- Joins a vertical shaft to the disc that carries a wafer in a vacuum chamber.
- Heights are from the hub's lower end. The shaft, 9.992 mm in diameter, enters from below and must seat at 20 mm.
- The disc's underside lies at 30 mm: a flat boss 36 mm across and 7 mm thick with a 12.7 H7 centre hole. Nothing may stand above the disc's top face.
- Three vented No. 8-32 screws come down through the disc on a 26 mm circle, 120° apart, and reach 5.4 mm into the hub.
- A fixed housing ends 1 mm below the datum.
- It must pass down through a 38.1 mm port while still on the shaft.
- Passes 0.5 N m either way without slip or rocking; the disc's rim is 75 mm from the axis.
- 1e-7 mbar, up to 80 °C; no trapped air.
- 200 needed yearly.

The port limits the diameter, so the shoulder is 36 mm, matching the disc's boss. I turn the hub from 304 bar; neck and bore are cut together, and the pilot is then turned with the neck in a collet.

A set screw would leave the shaft's play free to rock the disc. Instead, two slits free a jaw 11 mm high on a 3 mm hinge, and one No. 8-32 screw closes it. At 1.5 N m the screw pulls about 1.8 kN. Its lever about the hinge is 15.5 mm against 6.5 mm for the shaft, so the shaft is pressed with about 4 kN against the bore's solid side. At friction 0.15 that holds some 6 N m.

The bore's flat floor at 20 mm sets the disc's height. A 3 mm hole through the pilot vents the bore, and the pilot stops 0.2 mm below the disc's face. The disc's threads run 8.5 mm deep, 3.1 mm past the screw tips.

The model, in build123d:

```python
"""Hub."""

from math import radians, tan
from build123d import *

EDGE = 0.3  # usual edge break
SLIP = 0.02  # play of a locating fit, off the shaft
DRILL_POINT = 140
BOSS_D = 36
SPOKES, SPOKE_START = 3, 30  # the disc's screws: their number, and the first one's angle from X
SCREW_CIRCLE, SCREW_HOLE = 26, 4.5
COUNTERBORE_D = 8
SCREW_D = 4.17
PILOT_D, PILOT_L, HUB_VENT = 12.7, 6.8, 3
HUB_FLANGE_T, NECK_D, HUB_L = 12.5, 28, 30  # below the disc
HUB_BORE, HUB_BORE_L = 10, 20  # H7
HUB_TAP_DRILL, HUB_DRILL_L, HUB_TAP_L = 3.45, 10.5, 8.5
JAW_L, SLIT_W, HINGE_T = 11, 1, 3  # two slits free a jaw, which presses the shaft along the bore's solid side
SAW_D, SAW_AT = 50, (19, -9)  # the lengthwise slit runs out on this circle
CLAMP_X, CLAMP_SINK = 9, 8.5  # the clamp screw's distance from the axis, and its counterbore's depth
ROOT_R = 1
DOWN = (Align.CENTER, Align.CENTER, Align.MAX)


def point_length(d, angle=DRILL_POINT):
    return d / 2 / tan(radians(angle / 2))


def band(bore, d, z, length):
    """Half section of a ring that stands on z."""
    with BuildSketch() as section:
        with Locations((bore / 2, z)):
            Rectangle((d - bore) / 2, length, align=Align.MIN)
    return section.sketch


def corners(section, *places):
    """The corners of a half section at (diameter, z)."""
    return [section.vertices().sort_by_distance((d / 2, z, 0))[0] for d, z in places]


def drilled(d, depth):
    """A blind hole with the drill's point, down from z = 0."""
    with BuildPart() as hole:
        with BuildSketch(Plane.XZ):
            Polygon((0, 0), (0, -depth - point_length(d)), (d / 2, -depth), (d / 2, 0), align=None)
        revolve(axis=Axis.Z)
    return hole.part


neck_l, top = HUB_L - HUB_FLANGE_T, HUB_L + PILOT_L
with BuildPart() as hub:
    with BuildSketch(Plane.XZ) as section:
        add(band(HUB_VENT, NECK_D, 0, neck_l))
        add(band(HUB_VENT, BOSS_D, neck_l, HUB_FLANGE_T))
        add(band(HUB_VENT, PILOT_D - SLIP, HUB_L, PILOT_L))
        add(band(0, HUB_BORE, 0, HUB_BORE_L), mode=Mode.SUBTRACT)
        chamfer(corners(section, (HUB_BORE, 0), (NECK_D, 0), (BOSS_D, neck_l), (BOSS_D, HUB_L), (PILOT_D, top)), EDGE)
        fillet(corners(section, (NECK_D, neck_l)), ROOT_R)
    revolve(axis=Axis.Z)
    with Locations((0, 0, HUB_L)), PolarLocations(SCREW_CIRCLE / 2, SPOKES, SPOKE_START):
        add(drilled(HUB_TAP_DRILL, HUB_DRILL_L), mode=Mode.SUBTRACT)
        Cylinder(SCREW_D / 2, HUB_TAP_L, align=DOWN, mode=Mode.SUBTRACT)
    with Locations((-HUB_BORE / 2 - HINGE_T, 0, 0)):
        Box(NECK_D, NECK_D, JAW_L + SLIT_W, align=(Align.MAX, Align.CENTER, Align.MIN), mode=Mode.SUBTRACT)
    with Locations((0, SLIT_W / 2, JAW_L)):
        Box(BOSS_D, BOSS_D, SLIT_W, align=(Align.CENTER, Align.MAX, Align.MIN), mode=Mode.SUBTRACT)
    with BuildSketch(Plane.XZ), Locations(SAW_AT):
        Circle(SAW_D / 2)
    extrude(amount=SLIT_W / 2, both=True, mode=Mode.SUBTRACT)
    with Locations(Pos(CLAMP_X, -NECK_D / 2, JAW_L / 2) * Rot(X=90)):
        CounterBoreHole(SCREW_HOLE / 2, COUNTERBORE_D / 2, CLAMP_SINK, NECK_D / 2)
        Hole(SCREW_D / 2)

result = hub.part
```
